- A dark window on a toy robot's chest, lit from behind by a 3 mm LED. 200,000 a year.
- Datum: x from the trunk's centre, y from the parting of its front and back shells, z from the floor, -y forward.
- Trunk surface, half width × depth: 36.2 × 29.5 at z 82; 37.2 × 30 at z 94; 37.4 × 29.2 at z 104. Sections are superellipses, exponent 3.3.
- A chest plate lies 0.1 mm over this surface and is about 2.2 mm thick at the edge of its window. The window has two corners, (13.1, 88.9) and (29.6, 100.6), joined by arcs through (23.6, 92) and (19.7, 97.7); it widens forward by 3 degrees a side from y = -27.
- The trunk shell behind is open 1.4 mm beyond that outline.
- LED axis along y at (21.6, 94.8); front of its collar at y = -22.4, tip at y = -26.6.
- No load but a child's fingers; it must not push out or fall in.

The lamp should show through while the lens looks dark when off, so I choose smoked PC, moulded in a polished tool.

A flange behind the chest plate stops the lens from coming out forwards. It grows 1.1 mm beyond the window (0.7 mm at the upper corner, where its point is cut off), which leaves 0.3 mm inside the trunk's opening, and it follows the trunk's curve 0.06 mm under the plate, room for a film of glue. The trunk's opening lets the flange through, so that film alone keeps the lens from falling in, and it must run all round. The pane itself is 0.45 mm smaller than the window all round at y = -27 and stands 1.3 mm above the trunk surface, so it sits below the plate's face and is hard to catch with a nail. The pane is 2.5 mm thick and the flange about 1.2 mm.

On the back a round socket, 3.08 mm in bore, reaches to y = -22.4. The LED's collar stops on its end, which sets the tip about half a millimetre behind the pane. The mould's parting follows the flange, away from the visible face.

CAD program (CadQuery, mm):

```python
"""Chest lens right. With a flange behind the chest plate and a socket for its lamp."""

import math
import cadquery as cq

DRAFT = 1.0
RIB_DRAFT = 0.6
SEAT = 0.1  # between a trim piece and what it lies on
TORSO = [(44.5, 13.5, 13), (48, 20, 18.5), (54, 27, 23), (61, 31.6, 25.8), (70, 34.4, 28), (82, 36.2, 29.5), (94, 37.2, 30), (104, 37.4, 29.2), (112, 37.1, 27.2), (117.5, 36.2, 24), (120.7, 34.4, 19.5), (122, 31.5, 15)]
TORSO_FULL = 3.3
LENS = [(13.1, 88.9), (23.6, 92), (29.6, 100.6), (19.7, 97.7)]  # two arcs, through the second and the last point
CHEST_LAMP, CHEST_LAMP_Y = (21.6, 94.8), -21.4  # for a 3 mm LED; y is at the back of its collar


def slope(degrees):
    return math.tan(math.radians(degrees))


def trunk(grow=0.0):
    """A smooth solid along z through the rows (z, half width, depth) of TORSO, grown or shrunk all round. Its ends lean for draft."""
    sections, last = [], len(TORSO) - 1
    for k, (z, width, depth) in enumerate(TORSO):
        a, b = TORSO[max(k - 1, 0)], TORSO[min(k + 1, last)]
        side, front = ((b[i] - a[i]) / (b[0] - a[0]) for i in (1, 2))
        end = (k == last) - (k == 0)
        rise = grow * (end or -(2 * side / math.hypot(1, side) + front / math.hypot(1, front)) / 3)
        half = width + grow * math.hypot(1, side) + side * rise
        deep = depth + grow * math.hypot(1, front) + front * rise
        points = []
        for step in range(20):
            s, c = math.sin(math.radians(18 * step)), math.cos(math.radians(18 * step))
            r = (abs(s) ** TORSO_FULL + abs(c) ** TORSO_FULL) ** (-1 / TORSO_FULL)
            y = deep * r * c
            points.append(cq.Vector(half * r * s, y, z + rise + end * y * slope(DRAFT)))
        edge = cq.Edge.makeSpline(points, periodic=True, parameters=list(range(21)))
        sections.append(cq.Wire.assembleEdges([edge]))
    return cq.Workplane(obj=cq.Solid.makeLoft(sections))


def beside(points, by):
    """The points of a closed line moved to the right of their way."""
    out = []
    for k, p in enumerate(points):
        before, after = points[k - 1], points[(k + 1) % len(points)]
        a = cq.Vector(p[0] - before[0], p[1] - before[1]).normalized()
        b = cq.Vector(after[0] - p[0], after[1] - p[1]).normalized()
        way = (a + b) * (by / (1 + a.dot(b)))
        out.append((p[0] + way.y, p[1] - way.x))
    return out


def outline(y, grow=0.0):
    """The closed wire of the lens at y."""
    a, b, c, d = (cq.Vector(x, y, z) for x, z in beside(LENS, grow))
    return cq.Wire.assembleEdges([cq.Edge.makeThreePointArc(a, b, c), cq.Edge.makeThreePointArc(c, d, a)])


def prism(at, grow, span):
    """The lens drawn along y: true to size at y = at, and narrower toward -y by the draft."""
    wires = [outline(y, grow + (y - at) * slope(DRAFT)) for y in span]
    return cq.Workplane(obj=cq.Solid.makeLoft(wires, True))


# The flange, and the lens that stands out of it
lens = prism(-27, 1.1, (-16, -40)).intersect(trunk(SEAT - 0.06))
lens = lens.union(prism(-27, -0.45, (-17, -40)).intersect(trunk(1.3)))
lens = lens.cut(cq.Workplane("XY").box(40 - (LENS[2][0] + 0.7), 40, 30, centered=False).translate((LENS[2][0] + 0.7, -40, 80)))

# The socket stays when the inside is cut away
x, z = CHEST_LAMP
back = CHEST_LAMP_Y - 1
length = back + 33
socket = cq.Workplane(
    obj=cq.Solid.makeCone(2.6, 2.6 + length * slope(RIB_DRAFT), length, cq.Vector(x, back, z), cq.Vector(0, -1, 0))
).cut(cq.Workplane("XZ", origin=(x, -20, z)).circle(1.54).extrude(14))
lens = lens.cut(trunk(-1.2).cut(socket))

result = lens
```
